The upper arm of a submersible's hydraulic manipulator swings on a single cross pin at its shoulder. The team must be able to draw the pin with hand tools.

Datum: the joint's mid-plane.
- Two arm plates, each 15.9 mm thick with a 20 mm hole, stand 152.2 mm apart.
- Between them sits a boss with two bronze bushes, bore 20 mm and 69 mm long. Each starts 0.3 mm inside a plate.
- The pin must not pinch the plates against the boss.
- Load: the shoulder's cylinder pushes with up to 50.8 kN as its relief valve opens, shared by the two plates.
- Motion: up to 120 degrees at 30 degrees a second.
- Free space while the arm works: 40 mm outside each plate.
- Seawater to 2,000 m, with no coating on the running surface.
- Four a year.

A bare running surface in seawater points to stainless steel, and 316 is turned from bar. Each plate passes 25.4 kN, or 81 MPa in shear. Bending at the edge of the bush, 8.2 mm from the plate's middle, is about 270 MPa. Soft 316 would yield, so the bar must be bought cold drawn. This is the pin's weak spot.

The shank is 19.92 mm, which leaves 0.08 mm to turn in the bushes. It is 186 mm long, 2 mm more than the nominal stack of plates and gap. The M16 lock nut tightens against the shank's own step, so that the plates stay free. Rolled plate can be 0.5 mm over, which makes the stack 1 mm thicker. A shank with only 0.2 mm to spare would then be 0.8 mm short, and the nut would draw the plates in by more than the 0.6 mm that they have beside the boss, and pinch it. This shank still has 1 mm to spare there, so no arm need be measured for its pin. Between nominal plates the pin can slide 2 mm endwise, which does no harm, since its head and nut still keep it in. Its thread ends 26 mm outside the plate, within the 40 mm that are free.

A 30 mm head, 6 mm high, stops the other end. Its 8 mm hexagon socket holds the pin while the nut is turned. A 4 mm relief groove at the root of the thread lets the nut run right up to the step.

The part in CadQuery (millimetres):

```python
"""Shoulder pin."""

import math
import cadquery as cq

PITCH = {16: 2}
T16 = 15.88

PIN_D = 20
PIN_PLAY = 0.08
PIN_HEAD, PIN_KEY = 0.3, 0.4  # the height of a pin's head and the size of its key, in diameters

ARM_GAP = 152.2
SHOULDER_GRIP = ARM_GAP + 2 * T16 + 2  # the nut meets the shank's step even when both plates are rolled thick
SHOULDER_PIN = (PIN_D, SHOULDER_GRIP, 16, 18)


def pin_profile(d, grip, thread, nut):
    """A headed pin with a threaded end; its head bears at z = 0."""
    pitch = PITCH[thread]
    r, head, top, end = d / 2 - PIN_PLAY / 2, 0.75 * d, PIN_HEAD * d, -grip - nut - 3 * pitch
    root = thread / 2 - 0.75 * pitch
    return [
        (0, end),
        (thread / 2 - pitch * 0.7, end),
        (thread / 2, end + pitch * 0.7),
        (thread / 2, -grip - 2 * pitch),
        (root, -grip - 2 * pitch),
        (root, -grip),
        (r - 0.4, -grip),
        (r, 0.4 - grip),
        (r, 0),
        (head, 0),
        (head, top - 0.5),
        (head - 0.5, top),
        (0, top),
    ]


def headed_pin(d, grip, thread, nut):
    """A key in its socket holds it while the lock nut is done up."""
    top, key = PIN_HEAD * d, PIN_KEY * d
    return (
        cq.Workplane("XZ")
        .polyline(pin_profile(d, grip, thread, nut))
        .close()
        .revolve(360, (0, 0), (0, 1))
        .faces(">Z")
        .workplane(origin=(0, 0, top))
        .polygon(6, key / math.cos(math.radians(30)))
        .cutBlind(-top)
        .faces(">Z")
        .workplane(origin=(0, 0, top))
        .hole(key - 0.1, top + key / 2)
    )


result = headed_pin(*SHOULDER_PIN)
```
